- Closes one pointed end of a patrol rover's sheet-metal tub against dust and splash. The same piece must serve nose and tail.
- Datum: y from the tub's mid-length, z from the underside of its floor.
- The floor is 2 mm thick and ends at y 138.
- The side walls are 2 mm thick and 174 mm apart inside. Their edges run through (143, 4), (164, 29), (183, 29), (183, 48) and (134.5, 104).
- Each wall has a notch 14.15 mm long, centred at (154.9, 80.3), on a slope that leans back at 49° from level.
- A flat cover lies across the top at z 108, on non-setting sealant. From z 104 up the walls bend outward under it, with a 4 mm radius on the tub's inside.
- Worst load: running into a post, 11 kg at 1.1 m/s, or 6.7 J.
- 200 a year.

The end has to follow two slopes between fixed walls, so one plate with one fold does it: 2 mm 5052 aluminium, the walls' own thickness, laser cut, bent and TIG welded in. The outside of the fold lies at about y 180, z 50, just inside the walls' edge, with about 99° between the two faces. It also stiffens the plate across its width where a post would strike. Whether 6.7 J leaves a dent is to be tested.

The plate is 173.9 mm wide, which leaves 0.05 mm at either wall. A 14 mm tab on each side passes through the wall's notch and ends flush outside, so the plate sets its own height before it is tacked. At the floor the two sheets meet corner to corner, which leaves an open groove outside for the weld. The top edge stops 0.2 mm under the cover, so it can't hold the cover off its seat. The plate also leaves an opening at each top corner, about 4 mm high and up to 4 mm wide, where the wall curves away from its straight side. Left open, both corners and the 0.2 mm gap would let in dust and splash, so the cover's sealant closes them. Before the cover goes on, each corner is packed slightly proud and a bead is laid along the top edge between them, and the cover squeezes both flat. Wider corners on the plate wouldn't do instead: its square-cut edges lean with it, and would meet the wall's curve with 3 of the 4 mm still open at the top. As the sealant doesn't set, the cover can still be lifted, and corners and bead are made good each time it goes back. The plate is symmetrical left to right and fits either end.

The part in CadQuery (millimetres):

```python
"""End plate. Here z is measured from the ground, 40 below the underside of the tub's floor."""

import cadquery as cq

plate = 2
tub_w, tub_floor, tub_top = 178, 40, 148
floor_half = 138
top_half = 134.5
nose_tip = (181, 90)  # y and z of the fold in the nose and tail plates
end_tab_w, end_tab_at = 14, 40  # each end plate rests by a tab in a notch of either wall, so far up the slope from its fold


def folded(points, thickness):
    """The sharp section of a sheet bent once: points run along one face, and the metal lies to their left."""
    start, fold, stop = [cq.Vector(*p) for p in points]
    a, b = [cq.Vector(0, 0, 1).cross(w.normalized()) for w in (fold - start, stop - fold)]
    mitre = (a + b) * (1 / (1 + a.dot(b)))
    return [start, fold, stop, stop + b * thickness, fold + mitre * thickness, start + a * thickness]


# The cover's sealant fills the 0.2 over the top edge, and the top corners, where the walls curve away
END_PLATE = [(floor_half + 1.6, tub_floor + 0.8), nose_tip, (top_half - 3.2, tub_top - 0.2)]
END_SLOPE = (cq.Vector(0, *END_PLATE[2]) - cq.Vector(0, *nose_tip)).normalized()
END_TAB = cq.Plane(
    origin=cq.Vector(0, *nose_tip) + END_SLOPE * end_tab_at,
    xDir=cq.Vector(1, 0, 0),
    normal=END_SLOPE.cross(cq.Vector(1, 0, 0)),
)

end = (
    cq.Workplane("YZ")
    .polyline(folded(END_PLATE, plate))
    .close()
    .extrude(tub_w / 2 - plate - 0.05, both=True)
)
# The inside of the fold, then the outside
end = end.edges("|X and >>Y[-2]").fillet(plate)
end = end.edges("|X and >Y").fillet(2 * plate)

tabs = cq.Workplane(END_TAB).rect(tub_w, end_tab_w).extrude(-plate)

result = end.union(tabs)
```
